Leads from a motor's winding must pass a spinning brake armature without touching it. This part guides them. Datum: the flat resin face behind the winding, on the shaft axis, plus rearwards; mm.

- Armature: 43 across, from 3.2 to 5.8, at up to 6,000 rpm. The fixed brake body, 44 across, begins at 6 and enters from the rear at assembly.
- Outside: an insulating tube with a 50.7 bore, ending at 16; the part is bonded in it.
- Three phase leads, 1.1 thick, leave the resin at radius 24.1, at 79, 109 and 139°, and drift to between 104 and 120°.
- Two temperature-sensor leads, 0.6 thick, run at 14° and must stay apart from the phases.
- Warm, with brake dust; no load but the leads' spring.
- 6,000 a year.

The space between armature and tube is under 4 mm a side, and it must hold a wall and a 1.1 mm lead. A ring with a 1 mm wall does it: 45 mm inside at the resin, 1 mm clear of the armature all round. At least 1.5 mm is left outside it for the leads.

Seven ribs, 1.5 mm wide, reach the tube and centre the ring while it is bonded. They also make the lanes. The sensor pair runs between ribs at 0° and 28°; the phases have the wide lane from 66° to 150°, with room to drift sideways.

It is moulded in PA6-GF30 and drawn along its axis. The 1° draft widens the ring towards the rear, where the brake body comes in, so the draft serves as a lead-in. At 15 mm long, it covers the armature and ends just inside the tube.

The part in build123d (millimetres):

```python
"""Lead channel. A sleeve round the brake's armature. Its ribs lie against the insulating tube, and part the sensor's lane from that of the phases."""

import math
from build123d import *

SLOT_R = 0.3
LINER_T = 0.2
CHANNEL_LONG, CHANNEL_ID, CHANNEL_WALL, CHANNEL_DRAFT = 15, 45, 1, 1
CHANNEL_RIB, CHANNEL_RIBS = 1.5, (0, 28, 66, 150, 210, 270, 315)
REAR_REGISTER_D = 51.2
BOND = 0.05  # a line of glue
FILM_D = REAR_REGISTER_D - 2 * BOND


def lean(depth, draft):
    return depth * math.tan(math.radians(draft))


def outline(corners, plane=Plane.XY):
    """A face through corners (x, y) or (x, y, radius)."""
    with BuildSketch(plane) as face:
        with BuildLine():
            Polyline([c[:2] for c in corners], close=True)
        make_face()
        for radius in sorted({c[2] for c in corners if len(c) > 2}):
            spots = [c[:2] for c in corners if c[2:] == (radius,)]
            fillet([v for v in face.vertices() if any(math.dist((v.X, v.Y), s) < 1e-4 for s in spots)], radius)
    return face.sketch


def section(corners):
    """Half a section through a round piece, corners as (radius, z)."""
    return outline(corners, Plane.XZ)


inner, outer, rib, wider = CHANNEL_ID / 2, CHANNEL_ID / 2 + CHANNEL_WALL, FILM_D / 2 - LINER_T - BOND, lean(CHANNEL_LONG, CHANNEL_DRAFT)
with BuildPart() as channel:
    with BuildSketch(Plane.XY.offset(CHANNEL_LONG)):
        with Locations(*[Rot(0, 0, a) * Pos(rib, 0) for a in CHANNEL_RIBS]):
            RectangleRounded(rib - inner + 1, CHANNEL_RIB, SLOT_R, align=(Align.MAX, Align.CENTER))
    extrude(amount=-CHANNEL_LONG, taper=CHANNEL_DRAFT)
    revolve(section([(0, 0), (outer, 0), (outer + wider, CHANNEL_LONG), (0, CHANNEL_LONG)]))
    revolve(section([(0, 0), (inner, 0), (inner + wider, CHANNEL_LONG), (0, CHANNEL_LONG)]), mode=Mode.SUBTRACT)

result = channel.part
```
